This shaft turns a drone's spreader disc and, through a gear, an agitator. Heights are from the top of the upper bearing, positive upward.

Two 688 bearings (8 mm bore, 5 mm high) stand at -5 to 0 and -15 to -10. Loose 8 mm sleeves fill -10 to -5 and -20 to -15, and a washer follows to -21.6. The disc's hub reaches from there to -27; its 8.3 mm bore has a flat 3.35 mm from the axis. An M6 lock nut on a washer holds everything up from below; nothing may stand below -37. An acetal gear, module 1 with 40 teeth, lies at +5.5 to +11.5, its axis 30.2 mm away.

The motor drives from above through a loose block, 11.3 x 10.3 mm with 3 mm corners, its foot at +4.5. The block must slide 1.2 mm along its length. Torque is 0.4 N m at most, at 1,300 rpm, in damp fertiliser dust. We make 150 a year.

Torque is small: 0.4 N m in an 8 mm shaft gives 4 MPa. The bearings set the diameter, and the dust sets the material, stainless 303, which also turns and hobs well.

I keep the shaft and its gear in one piece. The 20-tooth pinion, module 1, is 22 mm over its tips and runs the agitator at half speed. Inside it, from +4.5 up, a milled pocket of 12.5 x 10.5 mm takes the coupling block, with 1.2 mm to slide and 0.2 mm sideways. At the pocket's corners 1.8 mm of metal remains under the teeth.

Below the pinion a 10.4 mm shoulder rests on the upper inner ring only. From there down, bearings, sleeves, washer and disc are threaded on, and the nut clamps the whole stack against that shoulder. The journal is 8.008 mm, a light press in the bearings.

A flat 3.2 mm from the axis, from -20 to the undercut at -25.7, turns the disc, so the M6 thread below it only clamps. An undercut ends the thread, and the shaft stops at -37.

The model, in CadQuery:

```python
"""Disc shaft. The top of the upper bearing, the brief's zero, lies at z = 82."""

from math import acos, cos, degrees, radians, sin, tan
import cadquery as cq

GEAR_M = 1
SHAFT_TEETH = 20
GEAR_Z = (87.5, 93.5)
BACKLASH = 0.2
SMALL_BEARING, SMALL_BEARING_Z = (8, 16, 5), (67, 77)  # 688, sealed
BOSS_Z = (62.5, 82)
DISC_Z = 45
COUPLING_POCKET = (12.5, 10.5, 3)
COUPLING_Z = (86.5, 96)


def polar(r, angle):
    return r * cos(radians(angle)), r * sin(radians(angle))


def gear(module, teeth, z, height):
    """Involute teeth of 20 degrees, one of them on +x."""
    pitch = module * teeth / 2
    base, root, tip = pitch * cos(radians(20)), pitch - 1.25 * module, pitch + module

    def involute(r):
        a = acos(min(base / r, 1))
        return degrees(tan(a) - a)

    def at(r, side, k):
        half = 90 / teeth - degrees(BACKLASH / 2 / pitch) + involute(pitch) - involute(r)
        return polar(r, 360 * k / teeth + side * half)

    profile = cq.Workplane("XY", origin=(0, 0, z)).moveTo(*at(root, -1, 0))
    for k in range(teeth):
        profile = (
            profile.threePointArc(at(pitch, -1, k), at(tip, -1, k))
            .lineTo(*at(tip, 1, k))
            .threePointArc(at(pitch, 1, k), at(root, 1, k))
        )
        if k < teeth - 1:
            profile = profile.lineTo(*at(root, -1, k + 1))
    return profile.close().extrude(height)


SLEEVE_Z = BOSS_Z[0] - 0.5
DISC_SEAT = 55
DISC_FLAT = 3.2
DISC_JOURNAL = SMALL_BEARING[0] + 0.008
DISC_SHAFT = [
    (2.4, DISC_Z),
    (3, DISC_Z + 0.6),
    (3, DISC_SEAT - 0.7),
    (2.3, DISC_SEAT - 0.7),
    (2.3, DISC_SEAT + 1.3),
    (3.6, DISC_SEAT + 1.3),
    (4, DISC_SEAT + 1.7),
    (4, SMALL_BEARING_Z[0] - 0.5),
    (DISC_JOURNAL / 2, SMALL_BEARING_Z[0]),
    (DISC_JOURNAL / 2, BOSS_Z[1]),
    (5.2, BOSS_Z[1]),
    (5.2, BOSS_Z[1] + 0.7),
    (8.5, BOSS_Z[1] + 0.7),
    (8.5, GEAR_Z[0]),
]

length, width, corner = COUPLING_POCKET
pocket = (
    cq.Workplane("XY", origin=(0, 0, COUPLING_Z[0]))
    .rect(length, width)
    .extrude(GEAR_Z[1] - COUPLING_Z[0])
    .edges("|Z")
    .fillet(corner)
)
flat = cq.Workplane("XY", origin=(DISC_FLAT + 2, 0, DISC_SEAT)).box(
    4, 10, SLEEVE_Z - DISC_SEAT, centered=(True, True, False)
)

shaft = (
    cq.Workplane("XZ")
    .polyline([(0, DISC_Z), *DISC_SHAFT, (0, GEAR_Z[0])])
    .close()
    .revolve(360, (0, 0), (0, 1))
    .union(gear(GEAR_M, SHAFT_TEETH, GEAR_Z[0], GEAR_Z[1] - GEAR_Z[0]))
    .cut(pocket)
    .cut(flat)
)

result = shaft
```
